- Closes the left end of a slotted air cylinder, bore 25 mm, 10 bar, -20 to +80 °C.
- Datum: bore axis and barrel end face; y to the rear, z up.
- Barrel: M5 threads at y ±14, z +12 and -16. Its base is at z -22.8; stay above that.
- Room: 28 outward, 45 wide, up to z 30.
- Two sealing strips and their clamp leave above the bore, through a passage 11 wide up to z 21.5. A snap cover, 1.7 mm thick and sunk 0.3, closes it; its hooks need a roof edge 3 from the barrel.
- On the axis: a tube with a 7 mm press shank, 7 long, its shoulder 5 inside the barrel, and a 13 mm bumper round it.
- Two M4 x 0.5 throttle needles, 15.5 long, closing 2 mm holes; one from the rear, one from the end. Each has a 3 x 1 O-ring in a 4.8 mm bore, and a stop ring, 6 mm across and 2 long, pressed in over it so that it cannot be screwed out.
- G1/8 port at the rear.
- 2,000 a year, plus as many of the opposite hand.

The cap is a solid block full of crossing holes, so it is a gravity die casting in A356, machined where it seals. The cast shape is symmetrical about its middle plane. Only the drilling makes it left or right, and one die serves both hands.

A turned spigot, 24.8 mm across and 6 long, enters the bore. Its O-ring groove is 21.7 mm in diameter, which squeezes a 2 mm cord by 0.35 mm. At 10 bar the bore pushes with 491 N. The four M5 screws are centred 2 mm below its axis, so the upper two take 140 N each and the lower two 105 N. Their heads sit in recesses 5 deep, flush with the end.

The strips' window is broached, so their grip does not depend on the casting. Its floor continues the bore's radius. The port is drilled 18 deep to meet a 6 mm gallery on the axis, which feeds the tube. Trapped air enters two 2 mm holes in the spigot's face, about 8 mm off the axis and clear of the bumper, and passes the needles to the port.

The model, in CadQuery:

```python
"""Left cap. x runs along the bore axis from the cap's outer face; the barrel's end face is at x = 24."""

from math import cos, radians, sin, sqrt, tan
import cadquery as cq

BORE = 25
DRAFT = 1
LEAD = 0.5  # lead-in chamfers
CLEARANCE = {3: 3.4, 4: 4.5, 5: 5.5, 6: 6.6, 8: 9}
CAP_L = 24
TIE_SQUARE, TIE_MID_Z = 28, -2
TIES = [(s * TIE_SQUARE / 2, TIE_MID_Z + t * TIE_SQUARE / 2) for s in (1, -1) for t in (1, -1)]
CREST_Z = 18.5
CAP_W, CAP_TOP_Z = 40.5, 25.5
CAP_SHOULDER_Z, CAP_BOTTOM_Z = TIE_MID_Z + CAP_W / 2, TIE_MID_Z - CAP_W / 2
CAP_HALF = [(8, CAP_TOP_Z, 2), (13, CAP_SHOULDER_Z, 1.5), (CAP_W / 2, CAP_SHOULDER_Z, 6), (CAP_W / 2, CAP_BOTTOM_Z, 6)]
TIE_RECESS_R, TIE_RECESS_DEPTH = 4.9, 5
MOUTH_HALF, MOUTH_DEPTH = [(7.7, 23), (5.9, 10.4)], 2  # the recess for the snap cover
MOUTH_R = 1.6
WINDOW_W, WINDOW_TOP_Z = 11, 21.5  # broached, so that the strips' grip does not depend on the casting
NOTCH_X, NOTCH_W = 21, 9.6  # in the roof, for the cover's hooks
SPIGOT_D, SPIGOT_L = 24.8, 6
SPIGOT_X = CAP_L + SPIGOT_L
SPIGOT_GROOVE_D, SPIGOT_GROOVE_W, SPIGOT_GROOVE_X = 21.7, 2.65, 25.5  # for an O-ring 21.5 x 2
FACE_RING_D, FACE_BOSS_D, FACE_DIMPLE_D, FACE_RING_DEPTH = 15, 8.5, 3, 0.8
GALLERY_D, GALLERY_X = 6, 7
PORT_X, PORT_Z = 9.5, -3.5
PORT_D = 9.728
PORT_DRILL = 8.8
PORT_THREAD = 8
PORT_DEPTH = 18
PORT_FACE_D, PORT_FACE_DEPTH = 16.5, 1.3  # ISO 16030 asks 15; this takes a bonded seal or a 14 hexagon too
SIDE_NEEDLE_X, SIDE_NEEDLE_Z = 19.7, 2.2
END_NEEDLE_Y = -11
NEEDLE_BORE, NEEDLE_BORE_DEPTH, NEEDLE_BORE_LEAD, NEEDLE_TAP_DEPTH, NEEDLE_ROOM_DEPTH = 4.8, 7, 0.3, 12.8, 14.3
NEEDLE_THREAD = 4
NEEDLE_DRILL = 3.5
BLEED_D = 2
FEED_D, FEED_X, FEED_Z = 3.2, 11.7, -1.8  # from the port to the end needle
BLEED_Y, BLEED_ANGLE = 8, 10  # where the cushion's air enters the spigot
RING_D = 6
RING_SEAT_DEPTH = 2.3
BUMPER_D = 13
BUMPER_SUNK = 1
TUBE_SEAT_D = 7
TUBE_SEAT_L = 7


def outline(corners):
    """A flat face through corners (u, v, radius)."""
    points = [cq.Vector(u, v, 0) for u, v, _ in corners]
    face = cq.Face.makeFromWires(cq.Wire.makePolygon(points, close=True))
    for point, (_, _, radius) in zip(points, corners):
        if radius:
            face = face.fillet2D(radius, [p for p in face.Vertices() if (p.Center() - point).Length < 1e-4])
    return face


def symmetric(half):
    """The face of which half is the right side."""
    return outline([*((-u, v, r) for u, v, r in half), *reversed(half)])


def across(x):
    """The workplane across the bore at x; its u and v are y and z."""
    return cq.Workplane("YZ", origin=(x, 0, 0))


def drafted(face, x, length, taper):
    """The face extruded from x by length along the bore, narrowing by taper degrees."""
    start = face.outerWire()
    end = start.offset2D(-abs(length) * tan(radians(taper)), "intersection")[0]
    wires = [start.moved(across(x).plane.location), end.moved(across(x + length).plane.location)]
    return cq.Workplane(obj=cq.Solid.makeLoft(wires))


def hole(part, at, along, *steps, point=None):
    """Cuts a stepped hole into the part; steps are (diameter, depth), and point is the last drill's angle."""
    at, along = cq.Vector(at), cq.Vector(along)
    for diameter, depth in steps:
        part = part.cut(cq.Workplane(obj=cq.Solid.makeCylinder(diameter / 2, depth, at, along)))
    if point:
        tip = cq.Solid.makeCone(diameter / 2, 0, diameter / 2 / tan(radians(point / 2)), at + along * depth, along)
        part = part.cut(cq.Workplane(obj=tip))
    return part


def window():
    """The way for the strips through the cap; its floor is the inner strip's bed."""
    y = WINDOW_W / 2
    floor_z = sqrt((BORE / 2) ** 2 - y**2)
    return (
        across(0)
        .moveTo(-y, floor_z)
        .threePointArc((0, BORE / 2), (y, floor_z))
        .lineTo(y, WINDOW_TOP_Z)
        .lineTo(-y, WINDOW_TOP_Z)
        .close()
        .extrude(CAP_L)
        .edges("|X").edges(">Z").fillet(0.5)
        .edges("|X").edges("<Z").fillet(0.3)
    )


def mouth():
    (top_y, top_z), (low_y, low_z) = MOUTH_HALF
    return (
        across(0)
        .polyline([(-top_y, top_z), (-low_y, low_z), (low_y, low_z), (top_y, top_z)])
        .close()
        .extrude(MOUTH_DEPTH)
        .edges("|X")
        .fillet(MOUTH_R)
    )


def cap_blank():
    """The cap's cast outside."""
    cap = drafted(symmetric(CAP_HALF), CAP_L, -CAP_L, DRAFT)
    # recesses for the screw heads, open to the corners
    y, z = TIES[0]
    near_y, near_z, far_y, far_z = y - TIE_RECESS_R, z - TIE_RECESS_R, y + 16, z + 16
    corners = [(near_y, near_z, TIE_RECESS_R), (far_y, near_z, 0), (far_y, far_z, 0), (near_y, far_z, 0)]
    recess = drafted(outline(corners), TIE_RECESS_DEPTH, -TIE_RECESS_DEPTH, -2 * DRAFT)
    for angle in (0, 90, 180, 270):
        cap = cap.cut(recess.rotate((0, 0, TIE_MID_Z), (1, 0, TIE_MID_Z), angle))
    # ring and dimple that mark the place of a port in the outer end face
    for inner, outer in ((FACE_BOSS_D / 2, FACE_RING_D / 2), (0, FACE_DIMPLE_D / 2)):
        mark = (
            cq.Workplane("XY")
            .polyline([(0, inner), (FACE_RING_DEPTH, inner and inner + 0.3), (FACE_RING_DEPTH, outer - 0.3), (0, outer)])
            .close()
            .revolve(360, (0, 0, 0), (1, 0, 0))
        )
        cap = cap.cut(mark)
    return cap


def roof_notch():
    """The room that the notch takes out of the window's roof."""
    return drafted(symmetric([(NOTCH_W / 2, CAP_TOP_Z + 1, 0), (NOTCH_W / 2, CREST_Z, 0)]), NOTCH_X, CAP_L - NOTCH_X, -DRAFT)


SIDE_NEEDLE = ((SIDE_NEEDLE_X, CAP_W / 2, SIDE_NEEDLE_Z), (0, -1, 0))
END_NEEDLE = ((0, END_NEEDLE_Y, 0), (1, 0, 0))
SEAT_DEPTH = 19  # of the needles' seat holes
AIRWAYS = [((FEED_X, CAP_W / 2 - PORT_DEPTH, FEED_Z), (0, -1, 0), FEED_D, CAP_W / 2 - PORT_DEPTH - END_NEEDLE_Y + 0.5),
           ((SPIGOT_X, BLEED_Y, SIDE_NEEDLE_Z), (-1, 0, 0), BLEED_D, SPIGOT_X - SIDE_NEEDLE_X),
           ((SPIGOT_X, -BLEED_Y, 0), (-cos(radians(BLEED_ANGLE)), -sin(radians(BLEED_ANGLE)), 0), BLEED_D, 13.5)]

cap = cap_blank().cut(window()).cut(mouth()).cut(roof_notch())

# spigot with its O-ring groove and lead-in
r, groove_r, groove_end = SPIGOT_D / 2, SPIGOT_GROOVE_D / 2, SPIGOT_GROOVE_X + SPIGOT_GROOVE_W
spigot = (
    cq.Workplane("XY")
    .polyline([(CAP_L, 0), (SPIGOT_X, 0), (SPIGOT_X, r - LEAD), (SPIGOT_X - LEAD, r), (groove_end, r), (groove_end, groove_r),
               (SPIGOT_GROOVE_X, groove_r), (SPIGOT_GROOVE_X, r), (CAP_L, r)])
    .close()
    .revolve(360, (0, 0, 0), (1, 0, 0))
)
cap = cap.union(spigot)

cap = hole(cap, (SPIGOT_X, 0, 0), (-1, 0, 0), (BUMPER_D, BUMPER_SUNK), (TUBE_SEAT_D, BUMPER_SUNK + TUBE_SEAT_L + 0.5),
           (GALLERY_D, SPIGOT_X - GALLERY_X), point=140)
for y, z in TIES:
    cap = hole(cap, (0, y, z), (1, 0, 0), (CLEARANCE[5], CAP_L))
cap = hole(cap, (PORT_X, CAP_W / 2, PORT_Z), (0, -1, 0), (PORT_FACE_D, PORT_FACE_DEPTH), (PORT_D, PORT_FACE_DEPTH + PORT_THREAD),
           (PORT_DRILL, PORT_DEPTH), point=140)
for at, along in (SIDE_NEEDLE, END_NEEDLE):
    cap = hole(cap, at, along, (RING_D, RING_SEAT_DEPTH), (NEEDLE_BORE, NEEDLE_BORE_DEPTH), (NEEDLE_THREAD, NEEDLE_TAP_DEPTH),
               (NEEDLE_DRILL, NEEDLE_ROOM_DEPTH), (BLEED_D, SEAT_DEPTH), point=140)
    # lead-in for the needle's O-ring
    lead = cq.Solid.makeCone(NEEDLE_BORE / 2 + NEEDLE_BORE_LEAD, NEEDLE_BORE / 2 - NEEDLE_BORE_LEAD, 2 * NEEDLE_BORE_LEAD,
                             cq.Vector(at) + cq.Vector(along) * RING_SEAT_DEPTH, cq.Vector(along))
    cap = cap.cut(cq.Workplane(obj=lead))
for at, along, diameter, depth in AIRWAYS:
    cap = hole(cap, cq.Vector(at) - cq.Vector(along) * 0.3, along, (diameter, depth + 0.3), point=118)

result = cap
```
